This tray stays on a toy astronaut's back and holds three AA cells (14.5 by 50.5 mm at most). Heights count from the lower screw bosses on the body's flat back. Bosses for 2.3 mm screws stand 9 mm either side of the middle at 0 and 17.2 mm; a 7.6 mm lead hole lies between the upper two. Two body screws, 24 mm out at 0, must stay reachable.

The cells lie crosswise, 10 mm behind the flat, at −9.8, 9.8 and 24.6 mm. Their contact plates, 0.4 mm thick with 0.5 mm pips, back onto faces 27.8 mm either side. A reversed cell mustn't touch its plus plate.

The cover meets the tray at that depth as two tanks (21.5 mm out, radius 15 mm, height −19 to 44 mm), with a 5.6 by 1.8 mm hook in each top and an M2 screw at 0. Yearly: 200,000.

A deep, ribbed tray in one colour suits moulded ABS, opening straight backward, with 1.5 mm walls. The only slides form the two hook slots in the tank tops, 6 by 2.3 mm.

Ribs 17 mm either side of the middle cradle the cells on arcs 14.7 mm across. The end walls take the springs' push, so ribs brace them against the tanks. Each contact plate drops into a slot about 0.5 mm wide.

Beneath each plus pole a sill reaches 0.7 mm further in than the pip. A proper cell's cap passes above the sill and touches. A reversed cell's flat end stops on it, short of the plate. Raised marks of 0.3 mm show the polarity.

The cover's screw ends in a steel nut, in a hexagonal pocket 4.15 mm across flats, because this joint is opened for every change of cells. Holes of 4.9 mm let a driver through to the two body screws.

The part in CadQuery (millimetres):

```python
"""Backpack. +X is the astronaut's left, Y points backward and Z up. The body's flat back lies at y = 33, and the brief's height 0 at z = 64.75."""

from math import degrees, radians, sqrt, tan

import cadquery as cq

SIDES = (1, -1)  # left, right
FAR = 120
TRIM_WALL = 1.5
ROOT_R = 0.6
DRAFT = 1
LEAST_DRAFT = 0.6
PLAY = 0.2
CLEAR_D = 2.5
HEAD_ROOM_D = 4.8
BOSS_D = 4.6
TUBE_D = 7
SMALL_CLEAR_D = 2.2
SHELL_SCREWS = [(s * x, y, z) for x, y, z in ((30.5, -12, 108.5), (24, -12, 64.75)) for s in SIDES]
PACK_Y0, PACK_SEAM_Y, PACK_Y1, PACK_Z0, PACK_Z1, TANK_X = 33, 43, 55.5, 45.7, 99.6, 21.5
TANK = [(10.5, PACK_Z0), (12.9, 47.6), (12.6, 49.8), (15, 51.6), (13.4, 60.7, -10), (14, 64), (13.6, 67), (13.9, 70), (13.9, 80), (13.4, 89.5), (10.9, 95), (9.6, 96), (8.9, 100), (0, 108.5, -9.5)]  # radius, z
CELL_ZS = (55, 74.5, 89.3)
WELL_X, CONTACT_T, CONTACT_W, CONTACT_OVER = 27.8, 0.4, 9, 4.25
BRIDGE_L, TERMINAL_L = CELL_ZS[1] - CELL_ZS[0] + 2 * CONTACT_OVER, 2 * CONTACT_OVER
PIP_H = 0.5
SILL_PROUD = 0.7
MINUS_SIDES, MARK_X, MARK_L, MARK_W, MARK_H = (-1, 1, -1), 12, 4, 0.9, 0.3  # wall of each cell's spring, and the polarity marks
CELL_ROOM_D = 14.7
CRADLE_X = 17
LEAD_HOLE_D = 7.6
GAP_ZS = [(a + b) / 2 for a, b in zip(CELL_ZS, CELL_ZS[1:])]
PACK_SCREWS = [(s * 9, z) for z in GAP_ZS for s in SIDES]  # x, z
NUT_Y = 36
LEAD_HOLE = (0, GAP_ZS[1])  # x, z
TONGUE_W = 5.6
TONGUE_THICK = 1.8
TONGUE_Z = 105.6
CATCH_Y = 40.6

floor = PACK_Y0 + TRIM_WALL


def outline(points, origin):
    """A closed profile through (y, z) corners; a third number is the radius of the arc that ends there, negative if it turns left."""
    profile = cq.Workplane("YZ", origin=origin).moveTo(*points[0])
    for point in points[1:]:
        if len(point) == 2:
            profile = profile.lineTo(*point)
        else:
            profile = profile.radiusArc(point[:2], point[2])
    return profile.close()


def turned(points, x):
    """A solid of revolution from (radius, height) corners, about an upright axis in the seam's plane."""
    return outline(points, (x, PACK_SEAM_Y, 0)).revolve(360, (0, 0), (0, 1))


def upright(x0, x1, z0, z1, y1, y0=floor - 0.5, draft=LEAST_DRAFT):
    """A block that stands on the floor and leans in by the draft; a negative draft widens it."""
    height, width = abs(z1 - z0), abs(x1 - x0)
    lean = 2 * (y1 - y0) * tan(radians(draft))
    return (
        cq.Workplane("ZX", origin=((x0 + x1) / 2, y0, (z0 + z1) / 2))
        .rect(height, width)
        .workplane(offset=y1 - y0)
        .rect(height - lean, width - lean)
        .loft()
    )


def pin(at, d, length, draft=DRAFT):
    """A round peg or core pin along Y that is d across where it starts; a negative draft widens it."""
    end_r = d / 2 - length * tan(radians(draft))
    return cq.Workplane(obj=cq.Solid.makeCone(d / 2, end_r, length, cq.Vector(*at), cq.Vector(0, 1, 0)))


def drills(points, d):
    """Straight cutters through the back, at (x, z) points."""
    return cq.Workplane("XZ", origin=(0, PACK_Y0, 0)).pushPoints(points).circle(d / 2).extrude(-2)


def slab(y0, y1):
    return cq.Workplane(origin=(0, y0, 0)).box(2 * FAR, y1 - y0, 4 * FAR, centered=(True, False, True))


def together(parts):
    return cq.Workplane(obj=cq.Compound.makeCompound([part.val() for part in parts]))


def inside_corners(body, within):
    """The sharp inside corners whose middles pass that test."""
    shape = body.val()

    def is_inside_corner(edge):
        middle = edge.positionAt(0.5)
        if not within(middle):
            return False
        faces = edge.ancestors(shape, "Face").Faces()
        if len(faces) != 2:
            return False
        a, b = [face.normalAt(middle) for face in faces]
        return degrees(a.getAngle(b)) > 60 and shape.isInside(middle + (a - b) * 0.01)

    return body.edges().filter(is_inside_corner)


def pack(inset=0.0):
    """Two tanks and the case between them, or a surface that far inside."""
    plain = [(10.4 - inset / 2, PACK_Z0 + inset), (12.6 - inset, 49.5 + inset / 2), (15 - inset, 51.6 + inset), (13.4 - inset, 60.5, -10), (13.8 - inset, 80), (13.4 - inset, 89.3), (8.9 - inset, 96 - inset / 3), (8.9 - inset, 100), (0, 108.5 - inset, inset - 9.5)]
    tank = turned([(0, PACK_Z0 + inset - 0.3), (1.2, PACK_Z0 + inset - 0.3), *(plain if inset else TANK)], TANK_X)
    z0, z1, back = PACK_Z0 + inset, PACK_Z1 - inset, PACK_Y1 - inset
    case = outline(
        [(25, z0 + 0.5), (PACK_SEAM_Y, z0 + 0.1), (back - 2, z0 + 0.4), (back, z0 + 2.4, -2.2), (back, z1 - 3), (back - 3, z1 - 0.3, -3.2), (PACK_SEAM_Y, z1), (25, z1 - 0.5)],
        (-TANK_X, 0, 0),
    ).extrude(2 * TANK_X)
    body = tank.mirror("YZ", union=True).union(case)
    if not inset:
        blister = turned([(0, 65), (4.5, 69.5, -4.5), (4.5, 77.5), (0, 82, -4.5)], TANK_X + 10.5)  # on each tank
        body = body.union(together([blister, blister.mirror("YZ")]))
    return body.cut(slab(0, PACK_Y0 + inset))


def contact_places():
    """The two bridges and the two terminals: which wall, height of the middle, length."""
    low, high = CELL_ZS[0] - CONTACT_OVER, CELL_ZS[-1] + CONTACT_OVER
    return [(1, low + BRIDGE_L / 2, BRIDGE_L), (-1, high - BRIDGE_L / 2, BRIDGE_L), (-1, low + TERMINAL_L / 2, TERMINAL_L), (1, high - TERMINAL_L / 2, TERMINAL_L)]


def nut_pocket():
    corner = 4.15 / sqrt(3)  # ISO 4032 M2
    return cq.Workplane("XZ", origin=(0, NUT_Y, GAP_ZS[0])).polygon(6, 2 * corner).extrude(5)


def tongue_slots():
    """In the top of each tank, behind the rim."""
    thick = TONGUE_THICK + 0.5
    return (
        cq.Workplane(origin=(TANK_X, CATCH_Y - thick / 2, TONGUE_Z - 2))
        .rect(TONGUE_W + 2 * PLAY, thick)
        .extrude(20, taper=-LEAST_DRAFT)
        .mirror("YZ", union=True)
    )


hooking = turned([(0, 0), (20, 0), (20, 76), (3, 100), (0, 100)], TANK_X)  # what the cover clears as it is hooked in
below_seam = slab(0, PACK_SEAM_Y)
above_seam = slab(PACK_SEAM_Y, FAR)
rooted = pack(0.7).intersect(below_seam)
cover_room = pack(TRIM_WALL + PLAY).intersect(above_seam)

tray = pack().cut(pack(TRIM_WALL)).intersect(below_seam)

# The well is: cradles, end walls, ribs that brace them and locate the cover, a slot for each contact, and the nut's boss.
# The ends of the slots stand as high as the plates, and a sill under each plus pole keeps a reversed cell off it
braces = (CELL_ZS[0] + 1, CELL_ZS[1] - 1, CELL_ZS[2] - 2)
wall = upright(WELL_X - 0.05, WELL_X + 1.45, 46.5, 97, PACK_SEAM_Y + CONTACT_W / 2).union(
    together([upright(WELL_X + 0.5, 40, z - 0.7, z + 0.7, PACK_SEAM_Y + 3) for z in braces])
)
walls = [wall, wall.mirror("YZ")]
tray = tray.union(together([w.intersect(rooted) for w in walls]))
tray = inside_corners(tray, lambda p: abs(p.x) > WELL_X + 1 and p.z < braces[-1] and p.y > floor - 0.1).fillet(ROOT_R - 0.1)
tray = inside_corners(tray, lambda p: abs(p.x) < 1 or abs(p.x) < WELL_X and braces[0] < p.z < braces[-1]).fillet(ROOT_R)

# Cradles, with rounded roots
cells = (
    cq.Workplane("YZ", origin=(-30, 0, 0))
    .pushPoints([(PACK_SEAM_Y, z) for z in CELL_ZS])
    .circle(CELL_ROOM_D / 2)
    .extrude(60)
)
cradles = together([upright(x - 0.65, x + 0.65, z - 5.5, z + 5.5, 39) for x in (-CRADLE_X, CRADLE_X) for z in CELL_ZS]).cut(cells)


def at_cradle_root(edge):
    p = edge.Center()
    return abs(p.y - floor) < 0.01 and abs(abs(p.x) - CRADLE_X) < 0.7 and any(abs(p.z - z) < 5.6 for z in CELL_ZS)


tray = tray.union(cradles)
tray = tray.edges().filter(at_cradle_root).fillet(ROOT_R)

for wall, side in zip(walls, SIDES):
    spans = [(z + end * (length / 2 - 0.7), z + end * (length / 2 + 1.3)) for on, z, length in contact_places() if on == side for end in SIDES]
    ends = [upright(side * (WELL_X - 1.25), side * (WELL_X + 0.5), *span, PACK_SEAM_Y + CONTACT_W / 2) for span in spans]
    sill = (side * (WELL_X - CONTACT_T - PIP_H - SILL_PROUD), side * (WELL_X + 0.5))
    sills = [upright(*sill, z - 0.7, z + 0.7, PACK_SEAM_Y - 3.3) for z, minus in zip(CELL_ZS, MINUS_SIDES) if minus != side]
    clearance = hooking if side > 0 else hooking.mirror("YZ")
    tray = (
        tray.union(together(sills))
        .union(together([end.intersect(rooted) for end in ends]))
        .union(wall.union(together(ends)).intersect(cover_room).intersect(clearance))
    )

marks = []
for z, minus in zip(CELL_ZS, MINUS_SIDES):
    bars = [(s * MARK_X, MARK_L / 2, MARK_W / 2) for s in SIDES] + [(-minus * MARK_X, MARK_W / 2, MARK_L / 2)]
    marks += [upright(x - a, x + a, z - b, z + b, floor + MARK_H) for x, a, b in bars]
tray = tray.union(together(marks))

slot_y = PACK_SEAM_Y - CONTACT_W / 2
slots = [
    upright(
        side * (WELL_X - CONTACT_T - 0.03),
        side * (WELL_X + 0.04),
        z - length / 2 - 0.02,
        z + length / 2 + 0.02,
        slot_y + CONTACT_W + 1,
        y0=slot_y,
        draft=-LEAST_DRAFT,
    )
    for side, z, length in contact_places()
]
tray = tray.cut(together(slots))

boss = [
    pin((0, floor - 0.5, GAP_ZS[0]), TUBE_D, NUT_Y - floor + 2),
    pin((0, NUT_Y, GAP_ZS[0]), BOSS_D + 0.2, PACK_SEAM_Y - NUT_Y),
    upright(-4.8, 4.8, GAP_ZS[0] - 0.85, GAP_ZS[0] + 0.85, PACK_SEAM_Y),
]
tray = (
    tray.union(together(boss))
    .cut(nut_pocket())
    .cut(pin((0, NUT_Y, GAP_ZS[0]), SMALL_CLEAR_D, 8, -LEAST_DRAFT))
    .cut(drills([LEAD_HOLE], LEAD_HOLE_D))
    .cut(drills(PACK_SCREWS, CLEAR_D))
    .cut(drills([(x, z) for x, _, z in SHELL_SCREWS[2:]], HEAD_ROOM_D + 0.1))  # the driver's way to the lower shell screws
    .cut(tongue_slots())
)

result = tray
```
